Each of the two belt drives in a robot's wrist has its motor on a sliding plate. An M4 hexagon-head screw draws the plate back to tension the belt, and it needs something fixed to pull against. That is this part.

It lies in a flat-floored pocket, 87 mm wide and 14 mm deep under a cover. The floor has two M4 threads, 37.5 mm either side of the centreline. Between them it is open over a width of about 65 mm, so the bar rests on its two ends only, and the tension screw's head, 8.1 mm across the corners, has room to turn. The tension screw runs along the centreline, parallel to the floor and 4 mm above it, into the plate's edge. The plate stays about 5 mm away.

Pull: up to 200 N. The pocket is dry and closed. Two per robot, 600 a year.

Two threads in a floor and one pull in the middle make this a small beam. A piece of S235 flat bar, 84 × 10 × 8 mm, is sawn to length, drilled three times, tumbled and zinc-plated. Nothing needs milling.

The length leaves 1.5 mm at each end of the pocket. With 8 mm of height, the tension screw's hole at 4 mm lies exactly in the middle, and the M4 heads on top still stay 2 mm below the cover.

The weak place is at that hole, where 4.5 mm of the 8 mm height is gone. Over a 75 mm span, 200 N gives 200 × 75 / 4 = 3750 N mm. The remaining 3.5 × 10 mm section has 58 mm³, so the stress is 64 MPa, about a quarter of yield.

All three holes are plain 4.5 mm. The tension screw turns freely in its hole and pulls by its head.

CAD program (CadQuery, mm):

```python
"""Tension bar."""

import cadquery as cq

CLEAR = {3: 3.4, 4: 4.5, 5: 5.5, 6: 6.6, 8: 9, 10: 11, 12: 13.5}
SLIDE_T = 8
SLIDE_HALF = 42
SLIDE_SCREW_Z = 37.5
BAR_W = 10

BAR_SCREWS = [(0, s * SLIDE_SCREW_Z) for s in (-1, 1)]

part = (
    cq.Workplane("XY")
    .box(BAR_W, 2 * SLIDE_HALF, SLIDE_T, centered=(True, True, False))
    .cut(cq.Workplane("XY", origin=(0, 0, -1)).pushPoints(BAR_SCREWS).circle(CLEAR[4] / 2).extrude(SLIDE_T + 2))
    .cut(cq.Workplane("YZ", origin=(0, 0, SLIDE_T / 2)).circle(CLEAR[4] / 2).extrude(BAR_W, both=True))
)

result = part
```
